Drive end of a robot vacuum's floating brush unit, 300,000 yearly. Points are (back, up) from the floor at the wheel axle; x runs left, mm.

- Hood: 30 % glass-filled nylon, wall 2, ends at x 77.5; profile -45 to 6 back, 5.5 to 43 up, rear slope back + up = 30.5. Permanent airtight joint.
- Roller (-22, 20): bearing 12 x 21 x 5, x 74.5 to 79.5.
- Motor (-54, 40.5): face at x 77.5, body inboard; pilot 10, two M2.5 holes 16 apart. Runs hot if jammed.
- Idler pin, 3 x 18, from x 73.8 at (-33, 31.8); gear starts at x 80.4.
- Gear radii: idler 18.6, roller 10.9; all end by x 89.8.
- Cover at x 90, held by three 2.2 tapping screws at (-56, 21.5), (-47.5, 53.5) and (-8.5, 14), carries the pivot at (-64, 22): 7° up; 2° down, stopped by a floor at height 12.
- Surrounding roof 59 from -62 to -27 back, sloping to 49 at the front wall (-72) and to 49.5 at -14; from -8 on, back + up = 41.2. Side wall x 95.
- Roller torque 0.15 N m.

The joint to the hood decides the material: the same glass-filled nylon welds to it, and it stands the heat of a jammed motor. Moulded as one piece, it is the hood's end wall and the gear tray together.

The floor is 2 thick, with a rim 10.5 deep that follows the gears with about 0.7 to spare round the idler. On the inner side a rib 2 high fits inside the hood's rear wall and slope with 0.15 of play. It locates the piece for welding only against a shift back or up, so the welding jig must press it that way.

The bearing's pocket is 21.16 wide at its mouth, 0.08 clear all round there for adhesive, so bonding doesn't squeeze the thin ring. A boss 4 deep and a shoulder carry it.

The idler pin is pressed into a boss that goes 4.6 past the floor. A low ring on the gear side ends 0.2 from the gear. A foot at the front reaches down to 12.4. It meets the floor at 2° of drop, so the unit hangs there when the robot is lifted.

The part in build123d (millimetres):

```python
"""Roller gearcase, drawn with x, y, z for the brief's back, up and left (its x)."""

import math
from build123d import *

WALL = 2
DRAFT = 0.6
PILOT = 2.3
SMALL_PILOT = 1.75
SMALL_BOSS = 5
LAND = 2.8
COVE = 0.9
ROOT = 0.7
PIN_SEAT = 0.99  # bore for a pressed steel pin, as a share of its diameter
FLOOR_Z = 12
ROLLER = (-22, 20)
TRUNNION = (-64, 22)
FLOAT = (-2, 7)
ROLLER_MOTOR = (-54, 40.5)
ROLLER_STAGES = [(0.7, 13, 52), (0.7, 16, 30)]  # 7.5 to 1
HOOD_X, HOOD_Z, HOOD_R, HOOD_REAR, HOOD_SLANT = (-88, 77.5), 5.5, 23, 6, 30.5
CASE_RIM = 90
CASE_SCREWS = [(-56, 21.5), (-47.5, 53.5), (-8.5, 14)]
FOOT_Y = (-55, -51.5)


def one(faces):
    return Sketch() + list(faces)


def polar(r, angle, at=(0, 0)):
    return at[0] + r * math.cos(math.radians(angle)), at[1] + r * math.sin(math.radians(angle))


def moved(points, by, turn=0):
    c, s = polar(1, turn)
    return [(by[0] + x * c - y * s, by[1] + x * s + y * c) for x, y in points]


def facing_up(wire):
    face = Face(wire)
    return face if face.normal_at().Z > 0 else Face(face.wrapped.Reversed())


def disc(d, *places):
    return one(Pos(x, y) * Face(Wire.make_circle(d / 2)) for x, y in places or [(0, 0)])


def outline(*corners):
    """A polygon; a third number rounds that corner."""
    face = facing_up(Wire.make_polygon([c[:2] for c in corners]))
    for x, y, *radius in corners:
        if radius and radius[0]:
            face = face.fillet_2d(radius[0], [face.vertices().sort_by_distance((x, y, 0))[0]])
    return one([face])


def rect(x0, x1, y0, y1, r=0):
    return outline((x0, y0, r), (x1, y0, r), (x1, y1, r), (x0, y1, r))


def hull(*circles):
    """The outline of a band round circles (x, y, r), given anticlockwise."""
    turns = []
    for a, b in zip(circles, circles[1:] + circles[:1]):
        turns.append(math.degrees(math.atan2(b[1] - a[1], b[0] - a[0]) - math.acos((a[2] - b[2]) / math.dist(a[:2], b[:2]))))
    edges = []
    for k, (a, b) in enumerate(zip(circles, circles[1:] + circles[:1])):
        span = (turns[k] - turns[k - 1]) % 360
        edges.append(Edge.make_three_point_arc(*(polar(a[2], turns[k] - span * f, a) for f in (1, 0.5, 0))))
        edges.append(Edge.make_line(polar(a[2], turns[k], a), polar(b[2], turns[k], b)))
    return one([facing_up(Wire(edges))])


def prism(sketch, z0, z1, draft=DRAFT):
    """The sketch lies at z0, and the solid narrows by the draft toward z1."""
    solids, way = [], math.copysign(1, z1 - z0)
    for face in sketch.faces():
        solid = Solid.extrude(Pos(0, 0, z0) * face, (0, 0, z1 - z0))
        flanks = [f for f in solid.faces() if abs(f.normal_at().Z) < 0.5]
        solids.append(solid.draft(flanks, Plane((0, 0, z0), z_dir=(0, 0, way)), draft) if draft else solid)
    return Part() + solids


def pad(sketch, z0, z1, draft=DRAFT):
    add(prism(sketch, z0, z1, draft))


def pocket(sketch, z0, z1, draft=DRAFT):
    add(prism(sketch, z0, z1, draft), mode=Mode.SUBTRACT)


def bore(d, places, z0, z1):
    pocket(disc(d, *places), z0, z1, 0)


def seat(sketch, mouth, bottom):
    """A pocket that grips on a straight land at its bottom; the draft above it is the lead-in."""
    land = bottom + math.copysign(LAND, mouth - bottom)
    pocket(sketch, land, bottom, 0)
    pocket(sketch, land, mouth, -DRAFT)


def pilots(places, z0, z1, small=False):
    pocket(disc(SMALL_PILOT if small else PILOT, *places), z0, z1)


def inside_corners(part):
    """The edges at which two faces meet in a notch."""
    normals, notches = {}, ShapeList()
    for face in part.faces():
        for edge in face.edges():
            normal = face.normal_at(edge @ 0.5)
            if normals.setdefault(edge, normal).cross(normal).dot(edge % 0.5) > 0.5:
                notches.append(edge)
    return notches


def at_height(edges, *heights):
    return edges.filter_by(lambda edge: any(all(abs((edge @ k).Z - z) < 0.01 for k in (0, 0.5, 1)) for z in heights))


def meeting(a, ra, b, rb):
    """The point ra from a and rb from b, on the right of the way from a to b."""
    d = math.dist(a, b)
    return polar(ra, bearing(a, b) - math.degrees(math.acos((ra**2 + d**2 - rb**2) / (2 * ra * d))), a)


def bearing(a, b):
    return math.degrees(math.atan2(b[1] - a[1], b[0] - a[0]))


def spacing(stage):
    return stage[0] * (stage[1] + stage[2]) / 2


ROLLER_IDLER = meeting(ROLLER, spacing(ROLLER_STAGES[1]), ROLLER_MOTOR, spacing(ROLLER_STAGES[0]))
ROOT2 = math.sqrt(2)


def hood_view(inset=0, foot=HOOD_Z):
    """The roller hood from the side."""
    r, slant, rear = HOOD_R - inset, HOOD_SLANT - inset * ROOT2, HOOD_REAR - inset
    front, top = ROLLER[0] - r, ROLLER[1] + r
    return outline((front - 0.3, foot), (rear + 0.3, foot), (rear, slant - rear, 3), (slant - top, top, 3), (front + 0.2, top, r - 1))


def hood_lip():
    """The rib of an end plate that locates it inside the hood."""
    return (hood_view(WALL + 0.15) - hood_view(WALL + 1.3, 0)) & rect(-12, 20, 9, 50)


def float_foot():
    """It rests on the floor at height 12 when the robot is lifted, and the unit hangs down."""
    drop = math.radians(-FLOAT[0])
    return rect(*FOOT_Y, TRUNNION[1] - (TRUNNION[1] - FLOOR_Z - (FOOT_Y[1] - TRUNNION[0]) * math.sin(drop)) / math.cos(drop), 20)


def case_outline(grow=0):
    return hull((*ROLLER, 12.6 + grow), (*ROLLER_IDLER, 19.4 + grow), (*ROLLER_MOTOR, 13 + grow), (*TRUNNION, 3.2 + grow))


def case_plan():
    return case_outline(1.8) + hull((*ROLLER, 8), (*CASE_SCREWS[2], 3)) + disc(5.8, *CASE_SCREWS[:2])


def roller_motor_screws():
    return moved([(8, 0), (-8, 0)], ROLLER_MOTOR, bearing(ROLLER_MOTOR, ROLLER_IDLER) + 90)


face, wall = HOOD_X[1], HOOD_X[1] + WALL
with BuildPart() as case:
    pad(case_plan(), wall, face)
    pad(case_plan(), wall, CASE_RIM)
    pocket(case_outline(), CASE_RIM, wall)
    pad(disc(25, ROLLER), face, face - 4)
    fillet(at_height(inside_corners(case.part), wall, face), COVE)
    pad(case_plan() + hood_view() + float_foot(), wall, face)
    pad(disc(SMALL_BOSS, *CASE_SCREWS), wall, CASE_RIM)
    fillet(at_height(inside_corners(case.part), wall).filter_by(lambda edge: edge.is_closed), ROOT)
    pad(hood_lip(), face, face - 2)
    pad(disc(6, ROLLER_IDLER), face, face - 4.6)
    pad(disc(6, ROLLER_IDLER), wall, wall + 0.7)
    pocket(disc(21.16, ROLLER), wall, wall - 5)  # a 6801 bearing is bonded in here
    bore(19, [ROLLER], wall, face - 4)
    bore(10.1, [ROLLER_MOTOR], face, wall)  # pilot of a size 385 motor
    bore(2.8, roller_motor_screws(), face, wall)
    seat(disc(3 * PIN_SEAT, ROLLER_IDLER), wall + 0.7, CASE_RIM - 16.2)
    pilots(CASE_SCREWS, CASE_RIM, wall, True)

result = case.part
```
